- Purpose: hold an emergency stop button in the end panel of a mobile robot, sunk so that a wall can't strike it but a palm can.
- Datum: the panel's outer face. The panel is 1.5 mm sheet with a 90 mm round hole and three 4 mm holes on a 103 mm circle; M3 x 6 screws come through these from outside.
- The panel is flat for 80 mm either side of the axis.
- The button needs a 22.3 mm hole in a wall of 1 to 6 mm. Its head is 40 mm across and its top stands 38 mm above its seat.
- The top may stand at most 10 mm outside the panel. The robot's bumper, lower down, stands 40 mm outside it and meets a wall first.
- Load: a hard palm blow, taken as 300 N.
- It must catch the eye. Coolant drips.
- 200 a year.

The button sets the depth: 38 mm of height less the 10 mm allowed outside puts its seat 28 mm below the panel's face.

The recess opens from 70 mm at the floor to 90 mm at the panel's hole. That leaves 15 to 25 mm round the 40 mm head for the edge of a hand, and the cone has no step to catch it.

A 112 mm flange lies behind the panel, so a blow pushes the cup inward against its three screws. The flange is 5 mm thick to give the M3 threads length: a 6 mm screw passes the sheet and engages 4.5 mm.

The floor is 3 mm thick, within the button's clamping range, and the side wall is 2.7 to 3.7 mm.

Every face is round, so the cup is turned from 6061 bar. At 200 a year a press tool would not be worth making. Yellow powder coat makes it stand out.

The model, in FreeCAD:

```python
"""Stop button cup. Sinks a stop button behind the bumper's face; its head still stands out for a palm. z = 0 on the panel's outer face, and z points outward."""

import math

import FreeCAD as App
import Part
from FreeCAD import Vector

SKIN = 1.5
PANEL_SCREW = (3, 6)
BUTTON_HOLE = 22.3
STOP_CUP = dict(z=620, mouth=90, floor=70, depth=28, wall=3, flange=112, flange_t=5, pcd=103)  # round the stop button in each end; z is the height of its axis above the ground, which the cup's shape doesn't use
DOWN = Vector(0, 0, -1)


def bevelled(corners):
    """The points of an outline; a third number chamfers that corner."""
    points = []
    for k, (a, b, *edge) in enumerate(corners):
        for other in (corners[k - 1], corners[(k + 1) % len(corners)]) if edge else ():
            way = Vector(other[0] - a, 0, other[1] - b).normalize() * edge[0]
            points.append(Vector(a, 0, b) + way)
        points += [] if edge else [Vector(a, 0, b)]
    return points


def section(corners):
    points = bevelled(corners)
    return Part.Face(Part.makePolygon(points + points[:1]))


def polar(r, angle, z=0):
    return Vector(r * math.cos(math.radians(angle)), r * math.sin(math.radians(angle)), z)


def ring_of(pcd, count, z=0, start=None):
    """Points on a bolt circle; the first lies half a pitch from +x unless told."""
    return [polar(pcd / 2, (180 / count if start is None else start) + 360 * k / count, z) for k in range(count)]


def drill(shape, places, d, depth):
    return shape.cut([Part.makeCylinder(d / 2, depth, place, DOWN) for place in places])


def cup_screw_points(z=0):
    return ring_of(STOP_CUP["pcd"], 3, z, -90)


def stop_cup_outline():
    c = STOP_CUP
    back, under = -c["depth"] - c["wall"], -SKIN - c["flange_t"]
    return [
        (BUTTON_HOLE / 2, back),
        (c["floor"] / 2 + c["wall"], back, 1),
        (c["mouth"] / 2 + 1, under),
        (c["flange"] / 2, under, 0.5),
        (c["flange"] / 2, -SKIN),
        (c["mouth"] / 2, -SKIN),
        (c["floor"] / 2, -c["depth"]),
        (BUTTON_HOLE / 2, -c["depth"]),
    ]


cup = section(stop_cup_outline()).revolve(Vector(0, 0, 0), Vector(0, 0, 1), 360)
cup = drill(cup, cup_screw_points(-SKIN), PANEL_SCREW[0], STOP_CUP["flange_t"])

result = cup
Part.show(result)
```
